Beginners fly this 113 g quadcopter into walls. One guard on each outer corner has to keep the wall off the propeller.

Datum: rotor axis at the pod's top face, x outward.

- Propeller: sweeps a radius of 67.6 mm; blades lie between 12 and 20 mm above the pod.
- Bearing shroud: 9 mm across on the axis, 6 mm high.
- Pod: a post at x 8 takes a 1.4 x 5 tapping screw (head 2.7 x 1.15 mm) from above; two 1.8 mm holes at x 6.3, y ±4.4. The screw also holds the pod's two halves together.
- Room: within 95 mm of the axis.
- Bump: 1 m/s, or 0.06 J, ideally without stopping the rotor.
- Little obstruction to the downwash, low mass.
- Replaced at home with one screwdriver.
- 400,000 a year.

A guard must give and spring back, so it is moulded in PP. A wall can only reach the outer corner, so the rim spans 92° at 77.5 mm radius, level with the tops of the blades. It is a 2.2 mm rod, with a flat brim standing up to 0.9 mm proud of it for stiffness, and ends hooked inward.

Three spokes run low under the propeller and rise outside it, over 5 mm from the tips. They are ovals 1.9 mm wide, to spare the downwash, and 4 mm deep at the root, tapering to 3.2 at the knee.

The 2.2 mm root plate clears the shroud by about 1 mm. Two pegs take the twist, and one sunk screw clamps 1 mm of plate.

The 1 m/s bump is not met. A spoke meets the blade at an estimated 3.3 N; over 5.7 mm that stores 9 mJ, a bump of 0.4 m/s. Deeper spokes would add mass, so I accept it.

CAD program (FreeCAD, mm):

```python
"""Guard."""

import math
import FreeCAD as App
import Part
from FreeCAD import Vector

PLAY = 0.1  # a side, between mouldings
LEAD_IN = 0.3
CLEAR_D = 1.7
HEAD_SEAT_D = 3
GRIP = 1  # plastic under a head: it leaves two diameters of full thread in the boss
PEG_D, PEG_L = 1.6, 1.8
GUARD_R, GUARD_H, GUARD_ROD, GUARD_ARC, HOOK_R, HOOK_L = 77.5, 20, 2.2, 46, 2, 0.6
BRIM_W, BRIM_T, BRIM_ARC = 2, 1.2, 42  # the crescent that stiffens the rim
FAN_R, FAN_INNER_R, FAN_T, FAN_HEEL, FAN_CORNER = 13.3, 5.6, 2.2, 4, 1
FAN_HOLE_D, FAN_HOLE_R, FAN_HOLE_PITCH = 1.6, 10.9, 21
GUARD_SCREW_AT = 8
GUARD_PEG_AT = (6.3, 4.4)
SPOKE_D, SPOKE_ANGLE, SPOKE_OFFSET, SPOKE_ROOT = 1.9, 31.5, 3.3, 7.4
SPOKE_DEPTH, SPOKE_KNEE_DEPTH, SPOKE_RAMP = 4, 3.2, 3  # oval: it tapers from the fan to the knee, and is round at the rim
SPOKE_Z = SPOKE_DEPTH / 2 + PLAY
SPOKE_CORNERS = [(44, SPOKE_Z, 160), (73, 9, 9), (74.7, GUARD_H, 1.5)]  # (radius, height, bend radius)
UP = Vector(0, 0, 1)


def line(start, end):
    return Part.LineSegment(start, end).toShape()


def arc(start, middle, end):
    return Part.Arc(start, middle, end).toShape()


def bent(start, corners, end):
    """The edges of a line from start to end round corners (x, y, z, bend radius)."""
    points = [Vector(*p[:3]) for p in (start, *corners, end)]
    edges = []
    last = points[0]
    for before, corner, after, (*_, radius) in zip(points, points[1:], points[2:], corners):
        into, out = (corner - before).normalize(), (after - corner).normalize()
        half = into.getAngle(out) / 2
        lead = radius * math.tan(half)
        middle = corner + (out - into).normalize() * (radius / math.cos(half) - radius)
        edges.append(line(last, corner - into * lead))
        last = corner + out * lead
        edges.append(arc(corner - into * lead, middle, last))
    edges.append(line(last, points[-1]))
    return edges


def spoke_line(start):
    """A spoke's centre line in the XZ plane: level, then up, then out into the rim."""
    return bent((start, 0, SPOKE_Z), [(r, 0, z, bend) for r, z, bend in SPOKE_CORNERS], (GUARD_R, 0, GUARD_H))


def rod(edges, d):
    start = edges[0].valueAt(edges[0].FirstParameter)
    along = edges[0].tangentAt(edges[0].FirstParameter)
    section = Part.Circle(start, along, d / 2).toShape()
    section.rotate(start, along, 50)
    return Part.Wire(edges).makePipeShell([Part.Wire([section])], True, False)


def oval(at, along, depth, seam=1):
    """A spoke's section, square to its centre line, with its seam on top (1) or below (-1)."""
    across = Vector(0, 1, 0)
    upward = along.cross(across)
    if depth > SPOKE_D:
        turn = App.Rotation(upward * seam, across * -seam, along, "ZXY")
    else:
        turn = App.Rotation(across, upward, along, "ZXY")
    section = Part.Wire([Part.Ellipse(Vector(0, 0, 0), depth / 2, SPOKE_D / 2).toShape()])
    section.Placement = App.Placement(at, turn)
    return section


def spoke(start, seam=1):
    """It rises out of the fan as a rib, and keeps its width throughout."""
    edges = spoke_line(start + SPOKE_RAMP)
    root, knee, neck = [
        oval(e.valueAt(e.FirstParameter), e.tangentAt(e.FirstParameter), depth)
        for e, depth in ((edges[0], SPOKE_DEPTH), (edges[3], SPOKE_KNEE_DEPTH), (edges[5], SPOKE_D))
    ]
    ramp = [
        oval(Vector(start, 0, FAN_T / 2), Vector(1, 0, 0), SPOKE_D + PLAY, seam),
        oval(Vector(start + SPOKE_RAMP, 0, SPOKE_Z), Vector(1, 0, 0), SPOKE_DEPTH, seam),
    ]
    part = Part.makeLoft(ramp, True, False)
    part = part.fuse(Part.Wire(edges[:3]).makePipeShell([root, knee], True, False))
    part = part.fuse(Part.Wire(edges[3:5]).makePipeShell([knee, neck], True, False))
    part = part.fuse(Part.Wire(edges[5:]).makePipeShell([neck], True, False))
    return part.removeSplitter()


def on_rim(angle, r=GUARD_R):
    return Vector(r * math.cos(math.radians(angle)), r * math.sin(math.radians(angle)), 0)


def hook(side):
    """The points of a hook, from the rim to its tip."""
    end = on_rim(side * GUARD_ARC)
    inward, onward = on_rim(side * GUARD_ARC, -1), on_rim(side * (GUARD_ARC + 90), 1)
    middle = end + inward * HOOK_R + (onward - inward).normalize() * HOOK_R
    turned = end + (inward + onward) * HOOK_R
    return end, middle, turned, turned + inward * HOOK_L


heel = (FAN_HEEL * math.sin(math.radians(SPOKE_ANGLE)) + SPOKE_OFFSET + FAN_T / 2 + PLAY) / math.cos(math.radians(SPOKE_ANGLE))
toe = heel + FAN_R * math.tan(math.radians(SPOKE_ANGLE))

a, b = hook(-1), hook(1)
rim = [
    line(a[3], a[2]),
    arc(a[2], a[1], a[0]),
    arc(a[0], on_rim(0), b[0]),
    arc(b[0], b[1], b[2]),
    line(b[2], b[3]),
]

# fan
outline = Part.makePolygon([
    Vector(FAN_HEEL, -heel, 0),
    Vector(FAN_HEEL + FAN_R, -toe, 0),
    Vector(FAN_HEEL + FAN_R, toe, 0),
    Vector(FAN_HEEL, heel, 0),
    Vector(FAN_HEEL, -heel, 0),
])
guard = Part.makeCylinder(FAN_R, FAN_T).common(Part.Face(outline).extrude(UP * FAN_T))
guard = guard.cut(Part.makeCylinder(FAN_INNER_R, FAN_T)).removeSplitter()
corners = [e for e in guard.Edges if e.BoundBox.XMax < FAN_HEEL + 0.01 and e.BoundBox.ZLength > FAN_T / 2]
guard = guard.makeFillet(FAN_CORNER, corners)
holes = [
    Part.makeCylinder(FAN_HOLE_D / 2, FAN_T, on_rim((i - 1.5) * FAN_HOLE_PITCH, FAN_HOLE_R))
    for i in range(4)
]

# screw hole, with a seat for the head
holes.append(Part.makeCylinder(CLEAR_D / 2, FAN_T, Vector(GUARD_SCREW_AT, 0, 0)))
holes.append(Part.makeCylinder(HEAD_SEAT_D / 2, FAN_T - GRIP, Vector(GUARD_SCREW_AT, 0, GRIP)))
for hole in holes:
    guard = guard.cut(hole)

# pegs
for side in (1, -1):
    peg = Part.makeCylinder(PEG_D / 2, PEG_L, Vector(GUARD_PEG_AT[0], side * GUARD_PEG_AT[1], -PEG_L))
    peg = peg.makeChamfer(LEAD_IN, [e for e in peg.Edges if e.BoundBox.ZMax < -PEG_L + 0.01])
    guard = guard.fuse(peg)
guard = guard.removeSplitter()

# spokes
guard = guard.fuse(spoke(FAN_R - SPOKE_RAMP - SPOKE_D / 2))
side_spoke = spoke(SPOKE_ROOT, -1)
for side in (1, -1):
    placed = side_spoke.translated(Vector(0, side * SPOKE_OFFSET, 0))
    guard = guard.fuse(placed.rotated(Vector(0, 0, 0), UP, side * SPOKE_ANGLE))

# rim
guard = guard.fuse(rod(rim, GUARD_ROD).translated(UP * GUARD_H))

# brim
crescent = Part.Wire([
    arc(on_rim(-BRIM_ARC), on_rim(0, GUARD_R + BRIM_W), on_rim(BRIM_ARC)),
    arc(on_rim(BRIM_ARC), on_rim(0, GUARD_R + PLAY), on_rim(-BRIM_ARC)),
])
brim = Part.Face(crescent).extrude(UP * BRIM_T)
guard = guard.fuse(brim.translated(UP * (GUARD_H - BRIM_T / 2)))

result = guard
Part.show(result)
```
